The dish under a kitchen scale's pan has to be joined to the weighing frame inside the housing. Heights count from the housing's base, under the pan's centre. The dish's flat floor has its underside at 187.5 mm. The frame's two outer faces are 79 mm apart, each with M3 threads on the centre line at 75 and 90 mm. Between them the housing's top, at 145 mm, has two openings, 8.5 mm wide and 23 mm front to back, centred 40.5 mm either side and 0.7 mm forward of the middle; nothing may touch there while everything sinks 17.5 mm and shifts up to 2 mm forward. A threaded stud in the middle can stand as high as 166 mm. The worst load is 3 kg, 54 mm off centre. It is in plain view and gets wet; 100,000 a year.

Two legs and a bar across the top make a U, which one steel strip can give in a single piece: 16 x 2 mm DC01, pierced and bent in a progressive die. The bar lies flat under the dish and is spot welded to it, and the two are painted together.

The bar's underside is at 185.5 mm. After sinking 17.5 mm it is at 168 mm, still 2 mm above the stud; a thicker strip would eat into that.

The legs stand with their 16 mm side front to back, where a load off centre to the front or back bends them; a load to the side mostly pushes and pulls along them. Three kilograms at 54 mm is 1,590 N·mm, or 795 for each leg, and 795 / 85 = 9 N/mm². Their inner faces lie on the frame's outer faces, and 3.4 mm holes take two M3 screws a side, so that a leg can't pivot. In the openings the legs have about 3 mm at each face. Rounded ends help them find their way in.

The model, in CadQuery:

```python
"""Yoke. The origin is the middle of the bar's top, 187.5 mm above the housing's base."""

import cadquery as cq

CLEAR_M3 = 3.4
EDGE = 6
CARRIER_Z = 187.5
LEG_X, LEG_W, LEG_T = 40.5, 16, 2
LEG_SCREWS_Z = (75, 90)

end = LEG_SCREWS_Z[0] - EDGE - CARRIER_Z

# the inside radii of the sheet are LEG_T
inside = (
    cq.Workplane("XY", origin=(0, 0, end))
    .box(2 * LEG_X - LEG_T, LEG_W, -end - LEG_T, centered=(True, True, False))
    .edges("|Y and >Z")
    .fillet(LEG_T)
)
holes = (
    cq.Workplane("YZ")
    .pushPoints([(0, z - CARRIER_Z) for z in LEG_SCREWS_Z])
    .circle(CLEAR_M3 / 2)
    .extrude(LEG_X + LEG_T, both=True)
)

result = (
    cq.Workplane("XY", origin=(0, 0, end))
    .box(2 * LEG_X + LEG_T, LEG_W, -end, centered=(True, True, False))
    .edges("|Y and >Z")
    .fillet(2 * LEG_T)
    .cut(inside)
    .edges("|X and <Z")
    .fillet(LEG_T)
    .cut(holes)
)
```
